Design the rear half of a driverless cart's cover; 20 a year, indoors. Datum: the floor under the cart's middle, y rearward, z up.

- At y = -46 it meets the front half with a 0.5 mm gap. There the skin is 522 wide at z = 24, leans in 3° a side, and has its roof at 188 with 14 mm edges.
- A steel band, 510 × 716 outside with 70 mm corners, z 25 to 55, must catch the skirt when the rubber bumper stuck on it (z 24 to 70) is hit.
- A scanner head, 72 across at (0, 300), looks out between z = 188 and the deck at 215.
- The battery fills x ±120, y 95 to 255, up to z = 200. Deck posts, 30 thick, stand at (±190, 185).
- Two posts with M5 threads at (±150, 328) are cut to suit.
- A bumper lead enters at y = 140, z = 62 on the -x side.
- Two nylon runners, 26 long and 16 high, are glued inside the side walls at y = -26. They slide on the band's top edge, z = 55, and carry the cover's front end.

It must slide off rearward with everything else in place.

Twenty large, light covers a year suit vacuum forming: one simple tool, and the 3° lean lets the sheet release. I use ABS, drawn at 3.2 mm, and rout the openings afterwards.

The skirt's inside runs 1 to 3 mm outside the steel band, so a blow on the bumper lands on steel after a small give.

The battery stands higher than the roof, so the roof needs a large opening. It is 424 wide, which clears the deck posts by 7 mm a side, and ends at y = 270, 15 behind the battery. It runs out through the front edge, so the cover can be drawn rearward past posts and battery. A notch 78 wide continues it round the scanner with 3 mm of air. The roof stays flat at 188, under the scanner's view.

Two 6 mm holes take the M5 screws, and an 8 mm hole in the side wall passes the bumper's lead. The screws sit 374 mm behind the front edge, so that end rests on the band by its two runners.

The model, in CadQuery:

```python
"""Rear shell."""

import math
import cadquery as cq

SHELL_W, SHELL_L, SHELL_R = 522, 728, 76
SHELL_Z, SHELL_LOW = 24, 188
SHELL_DRAFT, SHELL_EDGE, SHELL_WALL = 3, 14, 3.2
OPENING_W, OPENING_Y = 424, (-295, 270)
JOINT_Y, JOINT_GAP = -46, 0.5
POSTS_AT = (150, 328)
SCANNER_Y, SCANNER_HOLE = 300, 78
LEAD_Y, LEAD_Z = 140, 55 + 7

LEAN = math.tan(math.radians(SHELL_DRAFT))


def shell_body(wall=0, below=0):
    """The shell's skin, or with a wall the room in it; below runs it on under its rim."""
    grow = below * LEAN - wall
    outline = (
        cq.Sketch()
        .rect(SHELL_W + 2 * grow, SHELL_L + 2 * grow)
        .vertices()
        .fillet(SHELL_R + grow)
    )
    return (
        cq.Workplane("XY", origin=(0, 0, SHELL_Z - below))
        .placeSketch(outline)
        .extrude(SHELL_LOW - wall - SHELL_Z + below, taper=SHELL_DRAFT)
        .faces(">Z")
        .edges()
        .fillet(SHELL_EDGE - wall)
    )


shell = shell_body().cut(shell_body(SHELL_WALL, 1))

# Under the deck, with a notch round the scanner
deck = cq.Workplane("XY", origin=(0, 0, SHELL_LOW - 10))
opening = (
    deck.center(0, sum(OPENING_Y) / 2)
    .rect(OPENING_W, OPENING_Y[1] - OPENING_Y[0])
    .extrude(30)
    .edges("|Z")
    .fillet(20)
)
notch = (
    deck.center(0, SCANNER_Y - SCANNER_HOLE / 2)
    .slot2D(2 * SCANNER_HOLE, SCANNER_HOLE, 90)
    .extrude(30)
)
posts = (
    deck.pushPoints([(-POSTS_AT[0], POSTS_AT[1]), POSTS_AT])
    .circle(6 / 2)
    .extrude(30)
)
shell = shell.cut(opening).cut(notch).cut(posts)

# The bumper's lead, square to the leaning left wall
reach = SHELL_W / 2 - (LEAD_Z - SHELL_Z) * LEAN
left_wall = cq.Plane(origin=(-reach, LEAD_Y, LEAD_Z), xDir=(0, -1, 0), normal=(-1, 0, LEAN))
lead = cq.Workplane(left_wall).workplane(offset=-8).circle(8 / 2).extrude(10)
shell = shell.cut(lead)

# Only the part behind the joint
rear = (
    cq.Workplane("XY", origin=(0, JOINT_Y + JOINT_GAP / 2, 0))
    .box(2 * SHELL_W, SHELL_L, 2 * SHELL_LOW, centered=(True, False, False))
)

result = shell.intersect(rear)
```
